A nine-year-old screws a toy's drive unit onto a 2 mm plywood deck from above. Something under the deck has to receive the two screws. Heights are from the deck's underside.

- Deck holes: two, 4.2 mm in diameter, 37.2 mm apart.
- Screws: 2 mm self-tapping, ending 2.3 mm below the underside.
- A swivelling turret turns underneath about an axis 15.3 mm behind the line of the holes. Its wheels sweep a radius of 18.0 mm, with their tops 3.0 mm below the underside.
- Pull on one screw: 9 N, from a sideways shove on the turret.
- The child holds the part with one hand, out of sight, while driving the screws with the other. It must not turn or need aligning, and there should be nothing small to lose.
- 50,000 a year.

Two loose nuts would turn and get lost, so one moulded ABS bar takes both screws. A 4.0 mm boss at each end stands 1.8 mm up in the deck's hole; with both in place the bar can't turn, and the boss ends 0.2 mm below the top face, so the joint clamps wood and not plastic.

Each boss also reaches 2.5 mm below the deck, which gives the screw about 4 mm of thread in a 1.6 mm pilot and hides its tip. Those lower ends lie 24 mm from the turret's axis, well outside the wheels' sweep.

Between them the bar does cross the sweep, so there it is a strap only 1.4 mm thick, with 1.6 mm left above the wheels. It is 3 mm wide and widens to 6.6 mm pads round the bosses. A pad presses on about 20 mm² of wood, so 9 N makes less than 0.5 MPa.

CAD program (CadQuery, mm):

```python
"""Clamp bar."""

from math import radians, tan
import cadquery as cq

DRAFT = 0.6
SLOPE = tan(radians(DRAFT))
LEAD_IN = 0.3
PLAY = 0.2
PILOT = 1.6
BOSS_D = 4.0
PLY = 2.0
EAR_X = 18.6
EAR_Y = -15.3
EAR_SCREWS = [(-EAR_X, EAR_Y), (EAR_X, EAR_Y)]
BAR_W, BAR_T, BAR_PAD_D, BAR_BOSS = 3, 1.4, 6.6, (-2.5, PLY - PLAY)  # the clamp bar takes the ear screws under the deck


def turned(profile):
    return cq.Workplane("XZ").polyline(profile).close().revolve(360, (0, 0, 0), (0, 1, 0))


def cored_hole(d, depth):
    """A drafted hole that sinks from z = 0, with a lead-in; d holds at half its depth."""
    r, lean = d / 2, depth / 2 * SLOPE
    return turned([(0, 0), (r + lean + LEAD_IN, 0), (r + lean, -LEAD_IN), (r - lean, -depth), (0, -depth)])


# Its two bosses stand in the deck's holes, so it can't turn as the ear screws go in
ends, (bottom, top) = [(x, 0) for x, _ in EAR_SCREWS], BAR_BOSS
strap = (
    cq.Workplane("XY")
    .rect(2 * EAR_X, BAR_W)
    .extrude(-BAR_T)
    .pushPoints(ends)
    .circle(BAR_PAD_D / 2)
    .extrude(-BAR_T)
    .edges("|Z")
    .filter(lambda e: abs(abs(e.Center().y) - BAR_W / 2) < 1e-3)
    .fillet(2)
)
bosses = (
    cq.Workplane("XY", origin=(0, 0, bottom))
    .pushPoints(ends)
    .circle(BOSS_D / 2)
    .extrude(top - bottom)
)
bar = strap.union(bosses).faces(">Z").edges().chamfer(LEAD_IN)
for x, y in ends:
    bar = bar.cut(cored_hole(PILOT, top - bottom).translate((x, y, top)))

result = bar
```
